- The handle by which a user in gloves lifts, holds and lowers the lid of a steam steriliser.
- It sits on a horizontal steel stud with an M12 × 1.75 thread 24 mm long, and must not turn loose.
- The stud is welded to the lid, which reaches 134 °C, so heat flows into the grip from that end.
- Room, from the start of the thread: a nut on a neighbouring bolt swings past at 100 mm. The lid's edge is 40 mm from the stud's axis at the near end, and fingers must fit between.
- Force: up to 80 N across the grip, at its middle.
- Wiped with disinfectant in a damp room.
- We need 1,500 a year.

Heat decides the material. At 134 °C ABS would soften on the stud, while bakelite keeps its shape and conducts little heat to the hand. It is compression moulded, with the thread formed by a core pin that is then unscrewed.

- Length is 91 mm, enough for a gloved hand and clear of the swinging nut.
- The outside swells from 19 mm at the lid end to 27 mm near the tip, so the hand does not slide off. The narrow end leaves 30 mm for fingers beside the lid.
- It is widest 8 mm from the tip, so a mould parted there releases both ways.
- The M12 thread is 24 mm deep and set with threadlocker, so that the grip does not turn loose. Behind it a tapered hole runs on to 77 mm, which thins the thick middle so that it cures more evenly.
- Past the stud's end, 80 N × 21.5 mm bends a section 20.6 mm outside and 12 mm inside: 2.3 MPa, low enough for a brittle material.

The part in OpenSCAD (millimetres):

```openscad
// Grip.

$fn = 96;

GRIP_L = 91;
GRIP_END_D = 27;
GRIP_THREAD = 24;
STUD_D = 12;
GRIP_WIDEST = GRIP_L - 8;
END_FLAT_R = 6;
END_ROUND_R = 8.5;

// Side curve: points it passes through, and its direction at each
side = [[9.5, 0], [10.3, 24], [12.6, 56], [GRIP_END_D / 2, GRIP_WIDEST]];
slopes = [[0.01995, 0.99725], [0.05649, 0.99886], [0.05795, 0.99907], [0.01992, 0.99622]];
steps = 16;

// Cubic from p to q with end tangents u and v
function cubic(p, q, u, v, t) =
    let (h = norm(q - p))
    (2 * pow(t, 3) - 3 * pow(t, 2) + 1) * p
    + (pow(t, 3) - 2 * pow(t, 2) + t) * h * u
    + (3 * pow(t, 2) - 2 * pow(t, 3)) * q
    + (pow(t, 3) - pow(t, 2)) * h * v;

// Centre of the arc of radius r that bulges to the right of p to q
function arc_centre(p, q, r) =
    let (d = q - p, l = norm(d))
    (p + q) / 2 + [-d[1], d[0]] / l * sqrt(r * r - l * l / 4);

side_points = [
    for (i = [0 : len(side) - 2], k = [0 : steps - 1])
        cubic(side[i], side[i + 1], slopes[i], slopes[i + 1], k / steps)
];

round_start = [GRIP_END_D / 2, GRIP_WIDEST];
round_end = [END_FLAT_R, GRIP_L];
c = arc_centre(round_start, round_end, END_ROUND_R);
a0 = atan2(round_start[1] - c[1], round_start[0] - c[0]);
a1 = atan2(round_end[1] - c[1], round_end[0] - c[0]);

round_points = [
    for (k = [0 : steps])
        let (a = a0 + (a1 - a0) * k / steps)
        c + END_ROUND_R * [cos(a), sin(a)]
];

module grip() {
    rotate_extrude()
        polygon(concat(
            [
                [0, GRIP_L - 14],
                [3.6, GRIP_L - 14],
                [4.2, GRIP_THREAD],
                [STUD_D / 2, GRIP_THREAD],
                [STUD_D / 2, 0]
            ],
            side_points,
            round_points,
            [[0, GRIP_L]]
        ));
}

grip();
```
